Rear end of a servo motor, IP64, 400 a year. z rearward from the housing's face, y up; mm.
- Housing: socket 246 × 12.5, O-ring 240 × 3; eight M10, radius 137, 25° off axes; dowel 6 at (76, −116); brake leads at top, radius 116.
- Steel bearing sleeve: 100.05 × 32 from z 42; four M5, radius 57, 45°; 1,540 N.
- Shaft: 40, ending z 76.
- Encoder: 56, foot at z 81; M3 at x ±32.
- Cap, z 94: pilot 149.86 × 2.5; four M5, radius 91, 45°; pin 4 at (0, −88).
- Board: M3, radius 52, at 215/270/325°.
- Power connector: y 135, z 39; M5, 63 square; bore 40.
- Earth screw: M6, radius 88, 45°, z 54.
- Sensor lead: radius 65, 110°.
- Shroud: 14 mm spacers, M8, (±121, ±87), z 56.
- Fan housing, z 94: M8, x ±118, y 24.5/−35.5; lifting 270 N.

So many seats on one closed shell call for a casting: A356 in sand, then milled from four sides. The shell is a tube 249 mm outside with a wall of about 10 mm and a floor of 7 to 10 mm. Outside ribs reach only to the screws of shroud and fan housing, and a flat pad carries the power connector.

A hub stands inward from the floor and leaves 8 mm round the bearing sleeve; four ribs brace it. The hub's 0.05 mm grip on the steel is lost after 0.05 / (11×10⁻⁶ × 100) = 45 K. It therefore has four bosses for screws that hold the sleeve.

The cap's M5 holes are deeper than the floor. Three small bosses, and the earth screw's boss for the fourth, keep them blind and the motor sealed. A 3 mm recess centres the cap, and an 80 mm well inside it takes the encoder. A 22 mm notch lets the brake leads through the spigot.

CAD program (CadQuery, mm):

```python
"""Rear shield."""

import math
import cadquery as cq

PITCH = {3: 0.5, 4: 0.7, 5: 0.8, 6: 1, 8: 1.25, 10: 1.5, 12: 1.75, 16: 2}
TAP_DRILL = {3: 2.5, 4: 3.3, 5: 4.2, 6: 5, 8: 6.8, 10: 8.5, 12: 10.2, 16: 14}
CLEARANCE = {3: 3.4, 4: 4.5, 5: 5.5, 6: 6.6, 8: 9, 10: 11, 12: 13}
BLIND_THREAD = {3: 8, 5: 12}
DRILL_POINT = 140
DRAFT, POCKET_DRAFT = 1, 2
CAST_FILLET = 4
LEAD_IN = 1
BODY_HALF, CROWN_R = 137, 700
LEDGE, LEDGE_ROOT_R, EDGE_R = 89, 12, 3
RECESS_FACE, RECESS_HALF, RECESS_R = 133.5, 47, 10
FRONT_L, RING_L = 92, 25
HOUSING_L, REAR_L = 217, 94
RING_AT = FRONT_L
HOUSING_AT = RING_AT + RING_L
REAR_AT = HOUSING_AT + HOUSING_L
ROOM_D = 232
SOCKET_D = 246
JOINT_L = 12
JOINT_PLAY = 0.14
JOINT_GROOVE_D = 241.2
JOINT_GROOVE_W = 4
JOINT_GROOVE_AT = 4
TIE_R = 137
TIE_ANGLE = 25
TIE_SINK_D = 18
DOWEL_D = 6
DOWEL_AT = (76, -116)
MOUNT_SPOT = 2
SLEEVE_D, SLEEVE_L, SLEEVE_AT = 100, 32, 376
SLEEVE_SCREW_R = 57
SLEEVE_BOSS_D = 16
LEAD_NOTCH_D, LEAD_NOTCH_R, LEAD_NOTCH_L = 22, 118.5, 25  # lets the brake leads through the spigots at both ends of the housing
REAR_FLANGE_T, REAR_TUBE_D, REAR_WALL_T, REAR_HUB_D, REAR_OPENING_D = 14, 249, 10, 116, 44
LEDGE_RIB, BRACKET_RIB, POWER_PAD_W, POWER_PAD = (129, 17), (132, 20), 84, 135  # reach and width of the ribs
REAR_RIB_W, REAR_RIB_AT, CAP_BOSS_D, CAP_BOSS_AT, BRACKET_THREAD = 8, 60, 14, 74, 20
EARTH_R, EARTH_ANGLE, EARTH_BOSS_D, EARTH_AT, EARTH_THREAD = 88, 45, 20, 54, 14
SENSOR_HOLE_D, SENSOR_HOLE_R, SENSOR_HOLE_ANGLE = 8, 65, 110
CAP_PILOT_D = 150
CAP_RECESS = 3
CAP_SCREW_R = 91
CAP_PIN_D = 4
CAP_PIN_DEPTH = 5
CAP_PIN_AT = (0, -88)
ENCODER_AT, ENCODER_WELL_D = 415, 80
ENCODER_SCREW_R = 32
BOARD_SCREW_R = 52
BOARD_SCREW_ANGLES = (215, 270, 325)
SPACER_SEAT_D = 14.5
SPACER_SINK = 2
LEDGE_SCREW_Y = 121
LEDGE_SCREW_STATIONS = (190, 290, 390)
FAN_MID = -5.5
BRACKET_SCREW_Y = 118
BRACKET_SCREW_PITCH = 60
POWER_AT = 373
POWER_SCREW_PITCH = 63
POWER_WAY_D = 40


def polar(radius, angle):
    return radius * math.cos(math.radians(angle)), radius * math.sin(math.radians(angle))


def rise(height, angle=DRAFT):
    """How far a drafted wall leans over that height."""
    return height * math.tan(math.radians(angle))


def square(pitch):
    return [(x * pitch / 2, y * pitch / 2) for x, y in ((1, 1), (-1, 1), (-1, -1), (1, -1))]


TIE_PLACES = [polar(TIE_R, 90 * k + way * TIE_ANGLE) for k in range(4) for way in (-1, 1)]
CAP_PLACES = [polar(CAP_SCREW_R, 45 + 90 * k) for k in range(4)]
BOARD_PLACES = [polar(BOARD_SCREW_R, angle) for angle in BOARD_SCREW_ANGLES]
ENCODER_PLACES = [(ENCODER_SCREW_R, 0), (-ENCODER_SCREW_R, 0)]
SLEEVE_PLACES = [polar(SLEEVE_SCREW_R, 45 + 90 * k) for k in range(4)]
BRACKET_PLACES = [(side * BRACKET_SCREW_Y, FAN_MID + way * BRACKET_SCREW_PITCH / 2) for side in (-1, 1) for way in (1, -1)]
LEAD_NOTCH_PLACE = (0, LEAD_NOTCH_R - LEAD_NOTCH_D / 2)
EARTH_PLACE = polar(EARTH_R, EARTH_ANGLE)
SENSOR_PLACE = polar(SENSOR_HOLE_R, SENSOR_HOLE_ANGLE)
CORNERS = [(side, way) for way in (1, -1) for side in (-1, 1)]


def turned(points):
    """A round body about the z axis, from its (radius, z) outline."""
    return cq.Workplane("XZ").polyline(points).close().revolve(360, (0, 0, 0), (0, 1, 0))


def leaned(radius, start, end, z):
    """The radius of a drafted arc at the height z; an arc that turns clockwise is hollow and grows."""
    return radius - math.copysign(rise(z), end - start)


def rim(arcs, z):
    """Start, middle and end of each arc of a drafted section at the height z."""
    points = []
    for x, y, radius, start, end in arcs:
        r = leaned(radius, start, end, z)
        points.append([cq.Vector(x, y, z) + cq.Vector(*polar(r, angle), 0) for angle in (start, (start + end) / 2, end)])
    return points


def drafted(arcs, z, height):
    """A section drawn along z from the height z, its walls leaning in by the draft.

    The section is a list of arcs (x, y, radius, start angle, end angle), with straight lines
    between those that do not touch. It has its nominal size at z = 0.
    """
    foot, top = rim(arcs, z), rim(arcs, z + height)
    faces = []
    for ends in (foot, top):
        edges = []
        for (start, middle, end), following in zip(ends, ends[1:] + ends[:1]):
            edges.append(cq.Edge.makeThreePointArc(start, middle, end))
            if (following[0] - end).Length > 1e-6:
                edges.append(cq.Edge.makeLine(end, following[0]))
        faces.append(cq.Face.makeFromWires(cq.Wire.assembleEdges(edges)))
    for i, (x, y, radius, start, end) in enumerate(arcs):
        low, high = leaned(radius, start, end, z), leaned(radius, start, end, z + height)
        cone = cq.Solid.makeCone(low, high, height, angleDegrees=abs(end - start))
        cone = cone.moved(cq.Location((x, y, z), (0, 0, 1), min(start, end)))
        faces += [face for face in cone.Faces() if face.geomType() == "CONE"]
        after = (i + 1) % len(arcs)
        if (foot[after][0] - foot[i][2]).Length > 1e-6:
            corners = [foot[i][2], foot[after][0], top[after][0], top[i][2]]
            faces.append(cq.Face.makeFromWires(cq.Wire.makePolygon(corners, close=True)))
    return cq.Workplane(obj=cq.Solid.makeSolid(cq.Shell.makeShell(faces)))


def root_fillet(radius, z):
    """The cast fillet where a drafted round wall stands on a flange."""
    reach = EDGE_R + 0.2
    points = [(radius - 2, z - 1), (radius + reach, z - 1), (radius + reach, z), (radius, z), (radius - rise(reach), z + reach), (radius - 2, z + reach)]
    section = cq.Sketch().polygon(points + points[:1]).vertices(cq.selectors.NearestToPointSelector((radius, z, 0))).fillet(EDGE_R)
    return cq.Workplane("XZ").placeSketch(section).revolve(360, (0, 0, 0), (0, 1, 0))


def drill_tip(d):
    return d / 2 / math.tan(math.radians(DRILL_POINT / 2))


def drilled_depth(size, thread):
    return thread + 3 * PITCH[size]


def stepped_hole(d, depth, core, core_depth):
    """A blind hole from z = 0 downward, with the rest of its drilled core hole."""
    return turned([(0, 0), (d / 2, 0), (d / 2, -depth), (core / 2, -depth), (core / 2, -core_depth), (0, -core_depth - drill_tip(core))]).val()


def tapped_hole(size, thread):
    """A blind metric thread from z = 0 downward, with the rest of its core hole."""
    return stepped_hole(size, thread, TAP_DRILL[size], drilled_depth(size, thread))


def dowel_hole(d, depth):
    """A reamed blind hole from z = 0 downward."""
    return stepped_hole(d, depth, d - 0.2, depth + 1)


def plain_hole(d, depth, above=0):
    """A cylinder from z = above downward to the depth."""
    return cq.Solid.makeCylinder(d / 2, depth + above, cq.Vector(0, 0, -depth))


def facing(places, z, way=1):
    """Places on the plane z, with their own z along the axis (way 1) or against it (way -1)."""
    return [cq.Location((x, y, z), (1, 0, 0), 0 if way > 0 else 180) for x, y in places]


def radial(x, y, z, way=1):
    """A place whose own z points up (way 1) or down (way -1) across the motor's axis."""
    return cq.Location((x, y, z), (1, 0, 0), -90 * way)


def at(places, tool):
    """The tool at each of the places."""
    return cq.Workplane(obj=cq.Compound.makeCompound([tool.moved(place) for place in places]))


def body_section():
    """The cross-shaped section of the body, without the recesses in its sides."""
    crown, y, root = CROWN_R - BODY_HALF, LEDGE - EDGE_R, LEDGE + LEDGE_ROOT_R
    bend = math.degrees(math.asin(y / (CROWN_R - EDGE_R)))
    x = polar(CROWN_R - EDGE_R, bend)[0] - crown
    arm = [(x, -y, EDGE_R, -90, -bend), (-crown, 0, CROWN_R, -bend, bend), (x, y, EDGE_R, bend, 90), (root, root, LEDGE_ROOT_R, 270, 180)]
    section = []
    for k in range(4):
        (cos, sin), turn = ((1, 0), (0, 1), (-1, 0), (0, -1))[k], 90 * k
        section += [(x * cos - y * sin, x * sin + y * cos, r, start + turn, end + turn) for x, y, r, start, end in arm]
    return section


def recess_section():
    """The recess in the side of the body."""
    near, far = RECESS_FACE + RECESS_R, RECESS_FACE + 3 * RECESS_R
    return [(near, RECESS_HALF, RECESS_R, 180, 90), (far, RECESS_HALF, RECESS_R, 90, 0),
            (far, -RECESS_HALF, RECESS_R, 0, -90), (near, -RECESS_HALF, RECESS_R, -90, -180)]


def joint_spigot(shoulder, way):
    """The outside of a spigot with its O-ring groove, from its shoulder to its end."""
    r, root = (SOCKET_D - JOINT_PLAY) / 2, JOINT_GROOVE_D / 2
    near, far = shoulder + way * JOINT_GROOVE_AT, shoulder + way * (JOINT_GROOVE_AT + JOINT_GROOVE_W)
    end = shoulder + way * JOINT_L
    return [(r, shoulder), (r, near), (root, near), (root, far), (r, far), (r, end - way * LEAD_IN), (r - LEAD_IN, end)]


REAR_HUB_AT = SLEEVE_AT - REAR_AT
REAR_FLOOR = REAR_L - REAR_WALL_T
POWER_HOLE_AT, WELL_FLOOR = POWER_AT - REAR_AT, ENCODER_AT - REAR_AT
REAR_LEDGE_HOLE = LEDGE_SCREW_STATIONS[-1] - REAR_AT


def rear_section(pad=BODY_HALF + 2):
    """The tube behind the rear shield's flange, with ribs for shroud and fan housing and the connector's pad."""
    tube = REAR_TUBE_D / 2
    root = tube + EDGE_R
    ribs = [(way * (LEDGE - 0.5 - LEDGE_RIB[1] / 2), *LEDGE_RIB, CAST_FILLET) for way in (1, -1)]
    ribs += [(FAN_MID + way * BRACKET_SCREW_PITCH / 2, *BRACKET_RIB, EDGE_R) for way in (1, -1)]
    side, last = [], -90
    for middle, reach, width, corner in sorted(ribs):
        low, high = middle - width / 2, middle + width / 2
        before = math.degrees(math.asin((low - EDGE_R) / root))
        behind = math.degrees(math.asin((high + EDGE_R) / root))
        side += [
            (0, 0, tube, last, before),
            (*polar(root, before), EDGE_R, before + 180, 90),
            (reach - corner, low + corner, corner, -90, 0),
            (reach - corner, high - corner, corner, 0, 90),
            (*polar(root, behind), EDGE_R, 270, behind + 180),
        ]
        last = behind
    before = math.degrees(math.acos((POWER_PAD_W / 2 + EDGE_R) / root))
    side += [
        (0, 0, tube, last, before),
        (*polar(root, before), EDGE_R, before + 180, 180),
        (POWER_PAD_W / 2 - EDGE_R, pad - EDGE_R, EDGE_R, 0, 90),
    ]
    # The lowest arc of the tube reaches across to the other side
    first = side[0][4]
    side[0] = (0, 0, tube, -180 - first, first)
    return side + [(-x, y, r, 180 - end, 180 - start) for x, y, r, start, end in reversed(side[1:])]


def rear_room(hub_end=REAR_HUB_AT, mouth=-JOINT_L):
    wall = lambda z: ROOM_D / 2 - rise(z + JOINT_L, POCKET_DRAFT)
    hub = lambda z: REAR_HUB_D / 2 + rise(z - REAR_HUB_AT, POCKET_DRAFT)
    points = [(0, mouth), (wall(mouth), mouth), (wall(REAR_FLOOR), REAR_FLOOR), (hub(REAR_FLOOR), REAR_FLOOR), (hub(hub_end), hub_end), (0, hub_end)]
    section = cq.Sketch().polygon(points + points[:1]).vertices(">Y").fillet(CAST_FILLET)
    return cq.Workplane("XZ").placeSketch(section).revolve(360, (0, 0, 0), (0, 1, 0))


def rear_ribs(boss_end=EARTH_AT, hub_end=REAR_HUB_AT):
    start = REAR_FLOOR + 1
    return (
        cq.Workplane("XY", origin=(0, 0, start))
        .polarArray((REAR_HUB_D + ROOM_D) / 4 - 1, 45, 360, 4)
        .rect((ROOM_D - REAR_HUB_D) / 2 + 6, REAR_RIB_W + 1)
        .extrude(REAR_RIB_AT - start, taper=POCKET_DRAFT)
        .pushPoints([EARTH_PLACE])
        .circle(EARTH_BOSS_D / 2)
        .extrude(boss_end - start, taper=POCKET_DRAFT)
        .pushPoints(SLEEVE_PLACES)
        .circle(SLEEVE_BOSS_D / 2)
        .extrude(hub_end - start, taper=POCKET_DRAFT)
        .pushPoints(CAP_PLACES[1:])  # these keep the holes of the cap's screws blind
        .circle(CAP_BOSS_D / 2)
        .extrude(CAP_BOSS_AT - start, taper=POCKET_DRAFT)
    )


seat, opening, well, recess = SLEEVE_D / 2, REAR_OPENING_D / 2, ENCODER_WELL_D / 2, CAP_PILOT_D / 2
side_recess = drafted(recess_section(), 0, REAR_FLANGE_T)
shield = (
    drafted(body_section(), 0, REAR_FLANGE_T)
    .cut(side_recess)
    .cut(side_recess.rotate((0, 0, 0), (0, 0, 1), 180))
    .union(drafted(rear_section(), REAR_FLANGE_T, REAR_L - REAR_FLANGE_T))
    .union(root_fillet(REAR_TUBE_D / 2, REAR_FLANGE_T))
    .union(turned([(0, -JOINT_L), *joint_spigot(0, -1)[::-1], (0, 0)]))
    .cut(rear_room())
    .union(rear_ribs())
    .cut(cq.Workplane("XZ", origin=(0, POWER_PAD, 0)).rect(3 * BODY_HALF, 3 * BODY_HALF).extrude(-20))
)
# Seat of the bearing sleeve, the encoder's well, and the recess that centres the encoder cap
shield = shield.cut(turned([
    (0, REAR_HUB_AT), (seat + LEAD_IN, REAR_HUB_AT), (seat, REAR_HUB_AT + LEAD_IN), (seat, REAR_HUB_AT + SLEEVE_L), (opening, REAR_HUB_AT + SLEEVE_L), (opening, WELL_FLOOR),
    (well, WELL_FLOOR), (well, REAR_L - CAP_RECESS), (recess, REAR_L - CAP_RECESS), (recess, REAR_L - 0.5), (recess + 0.5, REAR_L), (0, REAR_L),
]))
shield = (
    shield.copyWorkplane(cq.Workplane("XY", origin=(0, 0, REAR_FLANGE_T)))
    .pushPoints(TIE_PLACES)
    .cboreHole(CLEARANCE[10], TIE_SINK_D, MOUNT_SPOT)
    .pushPoints([DOWEL_AT])
    .hole(DOWEL_D)
)
shield = (
    shield.copyWorkplane(cq.Workplane("XY", origin=(0, 0, REAR_L)))
    .pushPoints([SENSOR_PLACE])
    .hole(SENSOR_HOLE_D)
)
power_screws = [radial(x, POWER_PAD, POWER_HOLE_AT + z) for x, z in square(POWER_SCREW_PITCH)]
ledge_screws = [radial(side * LEDGE_SCREW_Y, way * LEDGE, REAR_LEDGE_HOLE, way) for side, way in CORNERS]
shield = (
    shield.cut(at(facing([EARTH_PLACE], EARTH_AT, -1), tapped_hole(6, EARTH_THREAD)))
    .cut(at(facing(BRACKET_PLACES, REAR_L), tapped_hole(8, BRACKET_THREAD)))
    .cut(at(facing(CAP_PLACES, REAR_L) + facing(SLEEVE_PLACES, REAR_HUB_AT, -1), tapped_hole(5, BLIND_THREAD[5])))
    .cut(at(facing(ENCODER_PLACES, WELL_FLOOR) + facing(BOARD_PLACES, REAR_L - CAP_RECESS), tapped_hole(3, BLIND_THREAD[3])))
    .cut(at(facing([LEAD_NOTCH_PLACE], -JOINT_L, -1), plain_hole(LEAD_NOTCH_D, LEAD_NOTCH_L)))
    .cut(at(facing([CAP_PIN_AT], REAR_L), dowel_hole(CAP_PIN_D, CAP_PIN_DEPTH)))
    .cut(at([radial(0, POWER_PAD, POWER_HOLE_AT)], plain_hole(POWER_WAY_D, 30)))
    .cut(at(power_screws, tapped_hole(5, BLIND_THREAD[5])))
    .cut(at(ledge_screws, plain_hole(SPACER_SEAT_D, SPACER_SINK, SPACER_SINK)))
    .cut(at(ledge_screws, plain_hole(8, LEDGE_RIB[1] + 2)))
)

result = shield
```
